When a pool robot is lifted out, its debris bowl drains through the floor. Design the frame that carries a gauze over those drains, so that water leaves and grit down to 0.2 mm stays.

The frame sits on a raised collar. Datum is the centre of the collar's flat top. The collar's opening is 13 x 126 mm and its rim is 2 mm wide. On the long axis, 68 mm to each side, stands a boss level with the rim, with a pilot 7.8 mm deep for a 2.9 mm thread-forming screw. The gauze is polyester, 0.3 mm thick with 0.18 mm openings, cut to 18 x 130 mm.

Neighbouring parts leave 14 mm to each side of the long axis. Up to 50 mm of water stands above the gauze. Nothing may pass around its edge. 30,000 a year.

Grit must not slip round the gauze, so the frame is moulded directly onto it. That seals the whole edge and saves a second frame and a gluing step. ABS is rigid and stands pool water.

The frame is 19 x 132 mm and 2.5 mm thick. It covers the collar's 17 x 130 mm rim with 1 mm to spare all round, and the gauze ends inside it. The opening is 12 x 125 mm. Three cross bars, 3 mm wide, divide it into four windows of about 29 mm and tie the long sides together, so that these cannot bow. Under the water's 500 Pa the gauze spans only the opening's 12 mm width, with or without the bars.

An ear at each end, 8.6 mm wide, carries a 3.3 mm screw hole at 68 mm, beyond the gauze. A 9.5 mm screw then reaches 7 mm into the 7.8 mm pilot. The tool is two plain halves that pinch the gauze in the windows, with the gate at one ear. Frame and collar meet without a gasket, so that joint must be tested with fine grit.

CAD program (CadQuery, mm):

```python
"""Drain screen."""

import cadquery as cq

SCREW_HOLE = 3.3
BOSS = 6.6
COLLAR = 2
SCREEN_OPENING = (13, 126)
SCREEN_THICK = 2.5
SCREEN_BARS = (-32, 0, 32)
SCREEN_SCREW = 68

SCREEN_SCREWS = [(0, SCREEN_SCREW), (0, -SCREEN_SCREW)]


def centred(width, length, grow=0, radius=0):
    plate = cq.Workplane("XY").box(
        width + 2 * grow, length + 2 * grow, SCREEN_THICK, centered=(True, True, False)
    )
    return plate.edges("|Z").fillet(radius) if radius else plate


# Moulded onto its gauze. It stands on a collar, above the settled sand, and keeps the dirt in while the bowl drains
width, length = SCREEN_OPENING
lugs = (
    cq.Workplane("XY")
    .slot2D(2 * SCREEN_SCREW + BOSS + 2, BOSS + 2, 90)
    .extrude(SCREEN_THICK)
)
bars = (
    cq.Workplane("XY")
    .pushPoints([(0, y) for y in SCREEN_BARS])
    .rect(width, 3)
    .extrude(SCREEN_THICK)
)
screws = (
    cq.Workplane("XY")
    .pushPoints(SCREEN_SCREWS)
    .circle(SCREW_HOLE / 2)
    .extrude(SCREEN_THICK)
)
screen = (
    centred(width, length, COLLAR + 1, 3)
    .union(lugs)
    .cut(centred(width, length, -0.5, 2))
    .union(bars)
    .cut(screws)
)

result = screen
```
